In each winding head of a servo motor, the inner and outer coil layers cross and may belong to different phases on a 600 V DC link; something must part them all the way round. Taking the shaft axis and the stack's end face as datum, the inner layer's wires reach a radius of 67.7 mm and the outer layer's start at 68.4 mm. Slot liners end 5 mm out from the stack. The strips that part the layers inside the slots end at 8 mm, with their outer corners at a radius of 67.97 mm. The coils start to turn over from one layer to the other at 31 mm. The winding runs at about 120 °C, is rated for 155 °C and is later soaked in resin. Two go into each motor, so 3000 are needed a year.

Between the two layers there is only about 0.7 mm, so this has to be a film. I take PPSU, 0.25 mm thick, which stands the winding's heat and can be shaped hot.

The ring's inner radius is 67.97 mm, so it just passes over the corners of the slot strips, and its outside at 68.22 mm stays clear of the outer wires. It is 26 mm long. It starts where the liners end, at 5 mm, and so laps the slot strips by 3 mm and leaves no open path between the layers at that end. It stops at 31 mm, where the coils turn over and a ring would be in their way.

A steel-rule die cuts it as a flat strip 431 mm long, which is curled hot, with a step of 0.27 mm pressed into one end. A moulded tube with so thin a wall would be hard to fill.

A closed ring cannot be put in, since every coil turns over across its end. The film has to go in as an open strip, and one cut to the ring's girth of 428 mm would only butt, with a slit between the layers at the joint. So the strip is 3 mm longer, and its ends lap by 3 mm, as much as the film laps the slot strips. The lap goes between two slot strips, where one end steps down over a length of 1 mm and is tucked under the other. The slot strips are 5.3 mm apart, which leaves about 0.6 mm on each side for placing it by hand; a lap of 5 mm would need 6 mm with its step, and would ride up on them. The double film takes 0.52 mm of the 0.7 mm between the layers.

The model, in build123d:

```python
"""Layer barrier. It laps over the ends of the slot strips (separators), and parts the two layers where they cross in a winding head.

z is the shaft axis; z = 0 is the ring's end toward the stack, 5 mm out from the stack's end face.
x points midway between two slot strips, where the film's ends lap.
"""

import math
from build123d import *

SLOTS = 36
SLOT_ANGLE = 360 / SLOTS
TOOTH_W = 4.6
LINER_T, LINER_PLAY, LINER_OVER = 0.25, 0.02, 5
WEDGE_T = 0.35
WEDGE_CENTRE = 61.7
WEDGE_R = WEDGE_CENTRE * math.sin(math.radians(SLOT_ANGLE / 2)) - TOOTH_W / 2 - LINER_PLAY - LINER_T
WIRE_D = 2.4
WIRE_BEND = 3
ROW_PITCH = 3
LAYER_R = WEDGE_CENTRE - WEDGE_R + WEDGE_T + WIRE_D / 2 + 2 * ROW_PITCH
SEPARATOR_R = LAYER_R + WIRE_D / 2
SEPARATOR_W = 6.6
NOSE = 34
LAYER_BARRIER_R = math.hypot(SEPARATOR_R + LINER_T, SEPARATOR_W / 2)
LAYER_BARRIER_L = NOSE - WIRE_BEND - LINER_OVER
LAP, LAP_STEP, LAP_PLAY = 3, 1, 0.02  # one end steps down and is tucked under the other, between two slot strips 5.3 apart
LAP_ANGLE, STEP_ANGLE = math.degrees(LAP / LAYER_BARRIER_R), math.degrees(LAP_STEP / LAYER_BARRIER_R)
LAP_FROM = (STEP_ANGLE - LAP_ANGLE) / 2

with BuildPart() as part:
    with BuildSketch():
        with BuildLine():
            sides = (LAYER_BARRIER_R, LAYER_BARRIER_R + LINER_T)
            round_about = [CenterArc((0, 0), r, LAP_FROM, 360 - STEP_ANGLE) for r in sides]
            tucked = [CenterArc((0, 0), r - LINER_T - LAP_PLAY, LAP_FROM, LAP_ANGLE) for r in sides]
            Line(round_about[0] @ 0, round_about[1] @ 0)
            for a, b in zip(round_about, tucked):  # the step
                Line(a @ 1, b @ 0)
            Line(tucked[0] @ 1, tucked[1] @ 1)
        make_face()
    extrude(amount=LAYER_BARRIER_L)

result = part.part
```
